- Top layer of the outermost row of a router's vacuum table; it spreads the vacuum under the sheet.
- Datum: the middle of the row, which is 1260 mm across (x) and 630 mm along (y). The table's end is at y = -315.
- A 1220 x 2440 mm sheet, centred on the table, ends at y = -275 and x = ±610. It must cover every opening.
- Below: two PVC boards, which meet at x = 0, with air channels 40 mm wide, under x = ±150 and ±450 at y = -112.5. At x = ±315 a channel runs on under the next row, across the seam at y = 315. Panel and boards are joined for good, airtight, and so is that seam.
- The next row's top face is 20 mm above those boards; this one must be flush.
- Port inserts, 36 mm across and 12 mm high, sit flush with the top over the channels.
- Vacuum 0.8 bar; cutting force 300 N; 750 N of workpiece weight.
- Cutters will nick it, and it gets skimmed. 400 a year.

The sheet's edge decides the groove pattern. Grooves are 6 mm wide on a 25 mm pitch, in four fields of 10 by 22 pads. The outermost edge lies at y = -265.5, so the sheet covers it by 9.5 mm. One more row of pads would open at -290.5, outside the sheet, and the zone would leak.

Holding force is ample. One field has about 63,000 mm² of groove; at 0.08 MPa this pulls 5.0 kN, and a friction of 0.3 resists 1.5 kN against the 300 N cut.

Each port is a 22 mm hole where two grooves cross, with a 36.1 mm recess 12 mm deep for the insert and its cement. Grooves are 5 mm deep one way and 4.5 mm the other, which leaves 15 mm of board below and some depth for skimming.

PVC cements airtight to the boards beneath, and along y = 315 to the next row, and doesn't hurt a cutter. A router cuts outline, ports and grooves from 20 mm sheet.

CAD program (CadQuery, mm):

```python
"""End grid panel."""

import cadquery as cq


def grid(xs, ys):
    return [(x, y) for x in xs for y in ys]


def row(count, pitch, middle=0):
    return [middle + (k - (count - 1) / 2) * pitch for k in range(count)]


TABLE_W, TABLE_L, BOARD_T = 1260, 2520, 20
ROW_L = TABLE_L / 4
FIELD_XS, GROOVE_W, GROOVE_DEPTH, GROOVE_PITCH, PADS = row(4, 300), 6, 5, 25, (10, 23)
END_PADS = PADS[1] - 1  # the end rows are a pad shorter, so that a 1220 x 2440 sheet covers every groove
CROSS_GROOVE_DEPTH = 4.5
PORT_Y, PORT_BORE, INSERT_D, INSERT_H = -4.5 * GROOVE_PITCH, 22, 36, 12  # from the middle of its row
CEMENT = 0.1


def field_ys(pads):
    """The first and last cross groove of a field that is so many pads long."""
    last = PADS[1] * GROOVE_PITCH / 2
    return last - pads * GROOVE_PITCH, last


pads = END_PADS

ports, field_y = grid(FIELD_XS, [PORT_Y]), sum(field_ys(pads)) / 2
groove_xs = [x for middle in FIELD_XS for x in row(PADS[0] + 1, GROOVE_PITCH, middle)]
cross_groove_ys = row(pads + 1, GROOVE_PITCH, field_y)

result = (
    cq.Workplane("XY")
    .box(TABLE_W, ROW_L, BOARD_T, centered=(True, True, False))
    .faces(">Z")
    .workplane(origin=(0, 0, BOARD_T))
    .pushPoints(ports)
    .cboreHole(PORT_BORE, INSERT_D + CEMENT, INSERT_H, BOARD_T)
    .pushPoints(grid(groove_xs, [field_y]))
    .slot2D(pads * GROOVE_PITCH + GROOVE_W, GROOVE_W, 90)
    .cutBlind(-GROOVE_DEPTH)
    .pushPoints(grid(FIELD_XS, cross_groove_ys))
    .rect(PADS[0] * GROOVE_PITCH, GROOVE_W)
    .cutBlind(-CROSS_GROOVE_DEPTH, clean=False)
)
```
